A bench machine stands on two parallel foot rails, and two of these pieces tie the rails into one frame.

- The rails are steel channels, 20 mm high and open downward, with 250 mm between their facing sides. Their upper edges are rounded to 6 mm.
- The pieces run square across, with centre lines 36 and 194 mm behind the machine's tilt axis.
- Load: 92 N m of tilting moment enters one rail only. Take half as crossing to the other, which is 290 N up on one piece and 290 N down on the other. Both rails are bolted to the bench at their ends, which takes shocks.
- A tilting box swings down to 78 mm above the bench, and cables hang beneath it. Stay under 60 mm.
- Workshop with weld spatter and grinding dust.
- The joint to the rails is permanent.
- 800 a year.

The piece is a short beam held at both ends. 290 N across 250 mm gives 290 x 0.125 = 36 N m at each end. I fold a channel from 3 mm S235, 58 mm wide and 20 mm high. Its section modulus is about 610 mm³, so the stress is 60 MPa. A flat 3 mm strip of that width would have only 87 mm³ and would yield.

The height equals that of the rails, so the frame lies flat on the bench and the web on top gives cables a smooth surface. The length is 250 mm with square ends, which butt against the rails' sides for welding. Beside the web the rail's rounded edge leaves a groove for the bead. Laser cutting and two bends with a 3 mm inner radius need no special tooling, and the piece has no holes.

CAD program (CadQuery, mm):

```python
"""Cross member, drawn upside down: the web's outer face lies on z = 0, and is the top in the machine."""

import cadquery as cq

SIDE_X = 154
RAIL_W = 58
RAIL_H = 20
RAIL_T = 3
CROSS_L = 2 * SIDE_X - RAIL_W


def channel(length, width, height, t, r):
    """A bent U that stands on its web."""
    inside = (
        cq.Workplane("XY", origin=(0, 0, t))
        .box(length, width - 2 * t, height - t, centered=(True, True, False))
        .edges("|X and <Z")
        .fillet(r)
    )
    return (
        cq.Workplane("XY")
        .box(length, width, height, centered=(True, True, False))
        .edges("|X and <Z")
        .fillet(r + t)
        .cut(inside)
    )


result = channel(CROSS_L, RAIL_W, RAIL_H, RAIL_T, RAIL_T)
```
